We need the housing that carries a robot's rolling forearm tube in front of its elbow. All distances run forward from the joint face with the elbow housing, on the tube's axis.

Bearings: 60 × 78 × 10 at 4 to 14 mm, and 70 × 90 × 10 at 114 to 124 mm, then a 75 × 90 × 8 shaft seal ending at 133. The tube swells to 66 mm between them. A gear shaft 62.5 mm below the axis ends in a 22 × 6 bearing at the joint face, with a 1 mm shim ring in front of it.

The elbow housing has M8 threads at (±21, −87), (±57, ±36) and (±26, 62), and 6 mm dowels at (±63.5, 0). Its oil room is open at the joint face, 58 mm in radius round the tube's axis, joined to 22 mm round the gear shaft's.

Bending reaches 422 N m, the elbow drive's peak, and the roll torque 80 N m. The space behind the seal holds oil, which must drain, and warms by 40 K. The part rides on the arm, so weight counts. 1,500 a year.

Weight on the moving arm points to aluminium. With its bearings 110 mm apart, 422 N m puts only 3.8 kN on each. The nose is A356, sand-cast standing on end round one core and milled from both ends.

The body is a cone with walls of 8 to 9 mm, which follow the core's taper. The flange reaches down in a lobe round the small shaft's bearing. The flange is 14 mm thick under the eight screw heads, with an M12 drain at its lowest part. That drain empties the elbow housing's oil room only down to its floor at the joint face, 84.5 mm below the tube's axis, and alone would not empty the nose: with the tube level, oil would stay up to 16 mm deep, some 50 ml, below the 70 mm bore in front of the rear bearing. So a 6 mm hole at (10, −46), drilled 24 mm deep from the joint face into the cored room, lets that oil run back into the elbow housing's room. It stands 10 mm to one side, which keeps 5 mm of wall to the seats of the rear bearing and the small shaft's. Oil up to 2 mm deep, about 0.5 ml, stays below it.

Aluminium grows away from steel rings as it warms: about 0.036 mm on 90 mm over 40 K. I bore the seats 0.045 mm and 0.04 mm under the rings' size, so they still grip when hot. The nose is heated to take them. Such seats leave little room for scatter: when hot, 0.009 mm of grip is left on each, and an H7 bore alone may take 0.03 mm. So each is gauged with its ring, and must be more than 0.036 mm under it at the 90 mm seat and 0.031 mm at the 78 mm one.

The model, in CadQuery:

```python
"""Nose. x runs forward on the tube's axis from the elbow's axis, so the joint face lies at x = 180; y is to the left and z up."""

import math
import cadquery as cq

DRAFT = math.tan(math.radians(1.5))
WARM_FIT = {78: 0.04, 90: 0.045}  # by the ring's diameter: off the aluminium seats, which are warmed to take their rings and still grip them at 60 C
LEAD_IN, LEAD_ANGLE = 0.6, 30  # on the radius of a bore's mouth
IDLER_4 = (0, -1.25 * (12 + 88) / 2)
NOSE_FACE = 180
NOSE_END = 313
NECK = [(0, -66, 39), (57, -36, 12), (57, 36, 12), (26, 62, 11), (0, 44, 30), (-26, 62, 11), (-57, 36, 12), (-57, -36, 12)]
NOSE_SCREWS = [(s * y, z) for s in (1, -1) for y, z in ((21, -87), (57, -36), (57, 36), (26, 62))]
NOSE_DOWELS = [(63.5, 0), (-63.5, 0)]
OIL_PLUG_4 = (0, -86)
OIL_WAY_4 = (10, -46)  # from the cored room back to the elbow housing's oil room, between the two bearing seats


def across(x):
    return cq.Workplane("YZ", origin=(x, 0, 0))


def polar(radius, angle, centre=(0, 0)):
    return centre[0] + radius * math.cos(math.radians(angle)), centre[1] + radius * math.sin(math.radians(angle))


def rim(x, circles, grow=0):
    """The wire round an outline, grown outward."""
    circles = [(u, v, r + grow) for u, v, r in circles]
    pairs = list(zip(circles, circles[1:] + circles[:1]))
    normals = [math.degrees(math.atan2(b[1] - a[1], b[0] - a[0]) - math.acos((a[2] - b[2]) / math.dist(a[:2], b[:2]))) for a, b in pairs]
    wire = across(x).moveTo(*polar(circles[0][2], normals[-1], circles[0]))
    for (a, b), before, after in zip(pairs, normals[-1:] + normals, normals):
        sweep = (after - before) % 360
        wire = wire.threePointArc(polar(a[2], before + sweep / 2, a), polar(a[2], after, a))
        wire = wire.lineTo(*polar(b[2], after, b))
    return wire.close().val()


def spun(points):
    """A section (x, radius) revolved about the x axis."""
    return cq.Workplane("XY").polyline(points).close().revolve(360, (0, 0, 0), (1, 0, 0))


def seat(face, way, diameter, depth, relief, relief_depth):
    """A bearing seat with a lead-in at its mouth and a narrower relief behind it; way is the sense of the bore along x."""
    r = diameter / 2
    return spun([
        (face, 0),
        (face, r + LEAD_IN),
        (face + way * LEAD_IN / math.tan(math.radians(LEAD_ANGLE)), r),
        (face + way * depth, r),
        (face + way * depth, relief / 2),
        (face + way * relief_depth, relief / 2),
        (face + way * relief_depth, 0),
    ])


# cast body
neck = cq.Solid.makeLoft([rim(NOSE_FACE, NECK), rim(197, NECK, -(197 - NOSE_FACE) * DRAFT)], True)
shoulder = cq.Solid.makeLoft([rim(196, [(0, 0, 66), (0, -66, 36)]), rim(228, [(0, 0, 57), (0, -29, 28.5)])], True)
barrel = across(197).circle(53 + 7).workplane(offset=NOSE_END - 197).circle(53).loft(ruled=True)
body = (
    cq.Workplane(obj=neck)
    .faces(">X").edges().fillet(2)
    .union(cq.Workplane(obj=shoulder))
    .union(barrel)
)

# cored room
rooms = across(202).circle(46 + 5).workplane(offset=285 - 202).circle(46).loft(ruled=True)
body = body.cut(rooms)

# rear, idler and front seats
body = (
    body
    .cut(seat(NOSE_FACE, 1, 78 - WARM_FIT[78], 14, 70, 22))
    .cut(seat(NOSE_FACE, 1, 22, 7, 16, 8).translate((0, *IDLER_4)))
    .cut(seat(NOSE_END, -1, 90 - WARM_FIT[90], 19, 82, 28))
)

# oil way
body = body.cut(across(NOSE_FACE).center(*OIL_WAY_4).circle(3).extrude(24))

# dowel holes
dowel_hole = spun([
    (NOSE_FACE, 0),
    (NOSE_FACE, 3),
    (NOSE_FACE + 8, 3),
    (NOSE_FACE + 8, 2.9),
    (NOSE_FACE + 9, 2.9),
    (NOSE_FACE + 9 + 2.9 * math.tan(math.radians(20)), 0),
])
for y, z in NOSE_DOWELS:
    body = body.cut(dowel_hole.translate((0, y, z)))

# screws and their seats
body = (
    body
    .cut(across(194).pushPoints(NOSE_SCREWS).circle(8).extrude(36))
    .cut(across(NOSE_FACE).pushPoints(NOSE_SCREWS).circle(4.5).extrude(14))
)

# oil plug and its face
result = (
    body
    .cut(across(198).center(*OIL_PLUG_4).circle(9.5).extrude(24))
    .cut(across(198).center(*OIL_PLUG_4).circle(6).extrude(-18))
)
```
